A rotor arm's foot is screwed to the 4 mm plastic end wall of a drone's frame. This part sits behind the wall, gives the screws their hold and spreads their pull. Datum: the foot's centre on the wall's inner face, x down, y across.
- Six M5 screws on a 36 mm circle, the first 30° from x, reach 8 mm past the wall.
- A 25 mm cable way at the centre stays open.
- The arm lifts with 122 N m, which puts about 0.9 kN on each of the two lowest screws.
- Stiff ribs run down the wall, with their inner faces at y ±28.6. Above the centre, gussets leave a radius of 28 mm free.
- Damp air and some wash water.
- 2,000 a year.

The wall is plastic and only 4 mm thick, so the pull has to reach its ribs without bending it much. I use a flat 6061-T6 plate, 8 mm thick. That uses the screws' whole reach and gives an M5 thread 1.6 diameters of hold.

The upper half is a plain 50 mm round, which clears the gussets. The pull is in the lower half, so there the plate widens into two ears, from 6 mm above the centre to 22 mm below it. They span 54 mm and end about 1.6 mm short of each rib.

A laser cuts the outline and the 25 mm hole in one pass. The six holes are then drilled and tapped in a jig, so that they match the foot. Bare 6061 stands damp air and some wash water.

The model, in build123d:

```python
"""Backing ring. Nut ring behind the pad of the nose or tail arm; its two ears bring the pull close to the carrier's ribs."""

from math import cos, radians, sin, tan
from build123d import *

ROOT_PCD = 36
ROOT_SCREW_COUNT = 6
PILOT_D = 25
RING_D = 50
RING_T = 8
RING_EARS, RING_SPAN = (-6, 22), 54
CUT = Mode.SUBTRACT
ORIGIN = [(0, 0)]


def slope(angle):
    return tan(radians(angle))


def polar(r, angle):
    return r * cos(radians(angle)), r * sin(radians(angle))


def circle_of(r, count, first=45):
    return [polar(r, first + 360 * k / count) for k in range(count)]


def rect(x0, x1, y0, y1):
    return [(x0, y0), (x1, y0), (x1, y1), (x0, y1)]


def shrunk(points, by):
    """The polygon with every side moved inward."""
    corners = [Vector(p) for p in points]
    sides = [(b - a).normalized() for a, b in zip(corners, corners[1:] + corners[:1])]
    sense = 1 if sum(a.cross(b).Z for a, b in zip(corners, corners[1:] + corners[:1])) > 0 else -1
    inward = [Vector(-s.Y, s.X) * sense for s in sides]
    moved = [c + (inward[k - 1] + inward[k]) * (by / (1 + inward[k - 1].dot(inward[k]))) for k, c in enumerate(corners)]
    return [(p.X, p.Y) for p in moved]


def outline(points, r=0, on=Plane.XY):
    with BuildSketch(on) as sketch:
        Polygon(*points, align=None)
        if r:
            fillet(sketch.vertices(), r)
    return sketch.sketch


def slab(points, z0, z1, draft=0, r=0, on=Plane.XY, mode=Mode.ADD):
    """Extrudes an outline with corners r from z0 to z1; it narrows on the way by the draft."""
    start = outline(points, r, on.offset(z0))
    if not draft:
        return extrude(start, z1 - z0, dir=on.z_dir, mode=mode)
    return loft([start, outline(shrunk(points, abs(z1 - z0) * slope(draft)), r, on.offset(z1))], ruled=True, mode=mode)


def turned(profile, places=ORIGIN, on=Plane.XY, mode=Mode.ADD):
    """Revolves a profile of (radius, height) at each place."""
    with BuildPart() as round_part:
        revolve(outline(profile, on=Plane.XZ), Axis.Z)
    return add([on.location * Pos(place) * round_part.part for place in places], mode=mode)


def post(d, z0, z1, places=ORIGIN, draft=0, on=Plane.XY, mode=Mode.ADD):
    return turned([(0, z0), (d / 2, z0), (d / 2 - abs(z1 - z0) * slope(draft), z1), (0, z1)], places, on, mode)


def bore(d, z0, z1, places=ORIGIN, draft=0, on=Plane.XY):
    return post(d, z0, z1, places, draft, on, CUT)


ROOT_SCREWS = circle_of(ROOT_PCD / 2, ROOT_SCREW_COUNT, 30)


def ring_blank():
    with BuildPart() as blank:
        post(RING_D, -RING_T, 0)
        slab(rect(*RING_EARS, -RING_SPAN / 2, RING_SPAN / 2), -RING_T, 0, r=2)
        bore(PILOT_D, -RING_T, 0)
    return blank.part


with BuildPart() as ring:
    add(ring_blank())
    bore(5, -RING_T, 0, ROOT_SCREWS)

result = ring.part
```
